- Bracket between a pool's post and the cap on its rim; it holds the cap's front down and fills the corner below it.
- Datum: x from the post's middle, y outward from the wall's inside face, z from the rim's top.
- Post: 142 mm wide, 0.8 mm steel. A groove in front, 20 mm wide, has its floor at y = 54.4. A 5.5 mm thread-forming screw can go in at any height there and holds about 0.77 kN.
- Cap: lower edge at z = -47, about 159 mm wide, nose at y = 158. Its screw comes down at y = 122 through a floor that ends at z = -46.7, and needs a thread below.
- A snap-in plug will close the opening for the screwdriver.
- Load: 311 N up at the cap's screw, or a 400 N lean on the cap's outer third.
- Sun, frost; 160,000 a year.

The cap's screw pulls up well outside the post, so the post's screw is pried out as well as sheared. The bracket's foot bears in the groove up to z = -70.5, and I put the screw at z = -121. The pull is then 311 x 68 / 50 = 0.42 kN, against 0.77; a lean may bring about 0.72. A round hole lets the screw carry the weight in shear.

The body is injection moulded in ASA with 2.5 mm walls. It wraps the post's sides and sweeps out to meet the cap. A funnel leads from the front to the screw, 14 x 65 mm at the foot and flaring 15° a side. It gives the driver its way in, ties front to foot, and leaves the mould outward without a slide. Lips in it catch the plug.

Under the cap's screw is a shelf, 24 mm wide on two gussets, open toward the post so that a bought U spring nut can be pushed on.

The model, in FreeCAD:

```python
"""Support."""

import math
import FreeCAD as App
import Part
from FreeCAD import Vector

REACH = 200  # of cuts that pass right through a piece
CLEAR = 6.5
POST_T = 0.8
POST_BACK = 10.5
GROOVE = (10, 54)
SHELL = 2.5
DRAFT = 0.6
SHUT = 3
SPLIT = -47  # where cover and support meet
COVER_PLAN = [(57, -45), (80, 162)]
WELL_Y = 122
CLIP_BACK = 11
SUPPORT_LOW, SUPPORT_LEAN = -153, 32
SUPPORT_ROWS = [(-35, [(17, 135), (70, 124), (75.5, 116), (80, 0)]),
                (-100, [(17, 105), (66, 94), (74.5, 77), (77.5, 0)]),
                (-160, [(17, 58), (60, 46), (74.5, 24), (75.5, 0)])]
SHIELD_ROWS = [(-35, [(34, 168), (66, 110)]), (-100, [(27, 134), (39, 85)]), (-140, [(16, 88), (20, 55)])]
SHIELD_AXIS, SHIELD_R = (-19, 15), 183
WINDOW_Z, WINDOW_H, WINDOW_HALF, WINDOW_FLARE = -103, 65, 7, 15  # at the screw's web
WEB_Y = GROOVE[1] + POST_T / 2 + SHELL
WEB_SCREW_Z = WINDOW_Z - 18  # low in the web, so that lifting the cap's nose with 250 N pulls on it with only 0.42 kN
LIPS = [(1, 128), (-1, 69)]  # above and below the window: where the plug's barbs catch
SHELF_W, SHELF_L, SHELF_Z = 24, 40, SPLIT - 0.5  # the clip's seat
GUSSET_X, GUSSET_T, GUSSET_H, GUSSET_SLOPE = 10, 1.6, 7.5, 12  # under the shelf


def tan(degrees):
    return math.tan(math.radians(degrees))


def swept(rows, inset):
    """A body through rows, or the same so far inside: its front leans out by SUPPORT_LEAN."""
    lean = math.radians(SUPPORT_LEAN)
    dy, dz = -inset * math.cos(lean), inset * math.sin(lean)
    wires = []
    for z, half in rows:
        outline = [(x - inset, y) for x, y in half[::-1]] + [(inset - x, y) for x, y in half]
        wires.append(Part.makePolygon([Vector(x, y + dy, z + dz) for x, y in outline], True))
    return Part.makeLoft(wires, True, False, False, 8)


def under_shield(inset):
    return Part.makeCylinder(SHIELD_R - inset, 2 * REACH, Vector(-REACH, *SHIELD_AXIS), Vector(1, 0, 0))


def support_body(inset):
    """All behind the support's skin, or behind a skin so far inside it."""
    return swept(SUPPORT_ROWS, inset).fuse(swept(SHIELD_ROWS, inset).common(under_shield(inset)))


def window(sides, ends, back=0):
    """The screwdriver's way from the shield to the web, grown at its sides, its ends and its back."""
    def half_size(y):
        return WINDOW_HALF + y * tan(WINDOW_FLARE) + sides, WINDOW_H / 2 + y * tan(SHUT) + ends

    (x, z), (x2, z2) = half_size(-back), half_size(REACH / 2)
    return Part.makeWedge(
        -x, WEB_Y - back, WINDOW_Z - z, WINDOW_Z - z2, -x2,
        x, WEB_Y + REACH / 2, WINDOW_Z + z, WINDOW_Z + z2, x2
    )


def shelf_outline(y):
    """The shelf and its two gussets, cut across so far in front of the well's middle."""
    w, t = SHELF_W / 2 + y * tan(SHUT), SHELL / 2 + y * tan(DRAFT)
    g, h = GUSSET_T / 2 + y * tan(DRAFT), GUSSET_H + y * tan(GUSSET_SLOPE)
    half = [(w, t), (w, -t), (GUSSET_X + g, -t), (GUSSET_X + g, -h), (GUSSET_X - g, -h), (GUSSET_X - g, -t)]
    outline = half + [(-x, z) for x, z in half[::-1]]
    return Part.makePolygon([Vector(x, WELL_Y + y, SHELF_Z - SHELL / 2 + z) for x, z in outline], True)


outer, room, middle = support_body(0), support_body(SHELL), support_body(SHELL / 2)
ribs, collar, opening = window(SHELL, 0, SHELL), window(SHELL, SHELL), window(0, 0)
fall = (COVER_PLAN[1][1] - POST_BACK) * tan(DRAFT)

upper_lip, lower_lip = [
    Part.makeBox(REACH, REACH, WINDOW_H, Vector(-REACH / 2, y, WINDOW_Z + (s - 1) * WINDOW_H / 2))
    for s, y in LIPS
]
lips = upper_lip.fuse(lower_lip).removeSplitter()
shelf = Part.makeLoft([shelf_outline(-CLIP_BACK), shelf_outline(SHELF_L)], True, True)

slot_r, slot_back, slot_z = CLEAR / 2, WELL_Y - 2 * CLIP_BACK, SHELF_Z - 2 * SHELL
slot_sides = Part.makePolygon([
    Vector(slot_r, WELL_Y, slot_z), Vector(slot_r, slot_back, slot_z),
    Vector(-slot_r, slot_back, slot_z), Vector(-slot_r, WELL_Y, slot_z)
])
slot_end = Part.Arc(
    Vector(-slot_r, WELL_Y, slot_z), Vector(0, WELL_Y + slot_r, slot_z), Vector(slot_r, WELL_Y, slot_z)
).toShape()
slot = Part.Face(Part.Wire(slot_sides.Edges + [slot_end])).extrude(Vector(0, 0, 4 * SHELL))
inside = lips.common(collar).fuse(ribs).fuse(shelf).cut(slot).common(middle)

screw_hole = Part.makeCylinder(CLEAR / 2, SHELL, Vector(0, WEB_Y, WEB_SCREW_Z), Vector(0, -1, 0))
bounds = Part.Face(Part.makePolygon([
    Vector(-REACH, POST_BACK, SPLIT - fall), Vector(-REACH, POST_BACK, SUPPORT_LOW + fall),
    Vector(-REACH, COVER_PLAN[1][1], SUPPORT_LOW), Vector(-REACH, COVER_PLAN[1][1], SPLIT)
], True)).extrude(Vector(2 * REACH, 0, 0))
support = outer.cut(room).fuse(inside).cut(opening).cut(screw_hole).common(bounds).removeSplitter()

result = support
Part.show(result)
```
